This plate is the working face of a welding table for stainless frames. Clamps and stops plug into its holes.

- Tooling: 16 mm pins need holes of 16.0 to 16.2 on a 100 mm grid, first row 50 mm from every edge, through a thickness of 12 mm. Locking bolts spread balls against the underside.
- Supports: it is welded onto four walls, 12 mm thick, whose outer faces form a 1200 × 800 rectangle flush with its edges. Ribs run under it on the long centreline and across at 200 mm either side of the middle.
- Load: 2,000 kg spread over the face.
- Flat within 0.2 mm after the welding.
- It must leave no iron on the work, and carries welding current.
- The welder should be able to place work roughly by eye.
- 200 a year.

The face touches stainless work and returns the current, so it is bare 304. Welding will pull it, so the blank is laser-cut from 15 mm plate and the welded body is faced down to the 12 mm that the tooling grips.

The 1200 × 800 outline holds 12 × 8 = 96 holes. They are drilled and reamed after welding, in the same clamping as the facing. At 16.15 mm, a hole 0.075 off its place still clears a 16 mm pin on the true grid.

Both ends of each hole have a 1.5 mm chamfer. The upper one leads the pin in, and the lower one seats the locking bolt's balls. That leaves 9 mm of straight bore.

Vee lines 0.5 deep, engraved midway between the holes, give a 100 mm grid for the eye. The four upright corners are broken by 0.5.

The model, in CadQuery:

```python
"""Top plate."""

import cadquery as cq

LENGTH = 1200
WIDTH = 800
PLATE = 12  # top and walls, as faced after welding
BORE, PITCH = 16.15, 100  # weld table system 16 (16 +0.2), in its 100 mm grid
BORE_CHAMFER = 1.5  # at both ends: the upper one leads in a pin, the lower one seats a locking bolt's balls
LINE_DEPTH = 0.5  # 90 degree vee of the engraved grid
EDGE_BREAK = 0.5


def row(count):
    """Places on the grid, centred on zero."""
    return [(i - (count - 1) / 2) * PITCH for i in range(count)]


def top_bores():
    return [(x, y) for y in row(WIDTH // PITCH) for x in row(LENGTH // PITCH)]


def grid_lines(side):
    """Lines midway between the bores; the outer two break the top's edges."""
    return row(side // PITCH + 1)


top = (
    cq.Workplane("XY")
    .box(LENGTH, WIDTH, PLATE, centered=(True, True, False))
    .edges("|Z")
    .chamfer(EDGE_BREAK)
    .faces(">Z")
    .workplane(origin=(0, 0, PLATE))
    .pushPoints(top_bores())
    .hole(BORE)
    .edges("%CIRCLE")
    .chamfer(BORE_CHAMFER)
)
for plane, across, along in (("YZ", WIDTH, LENGTH), ("XZ", LENGTH, WIDTH)):
    lines = (
        cq.Workplane(plane)
        .pushPoints([(u, PLATE) for u in grid_lines(across)])
        .polygon(4, 2 * LINE_DEPTH)
        .extrude(along / 2, both=True)
    )
    top = top.cut(lines)

result = top
```
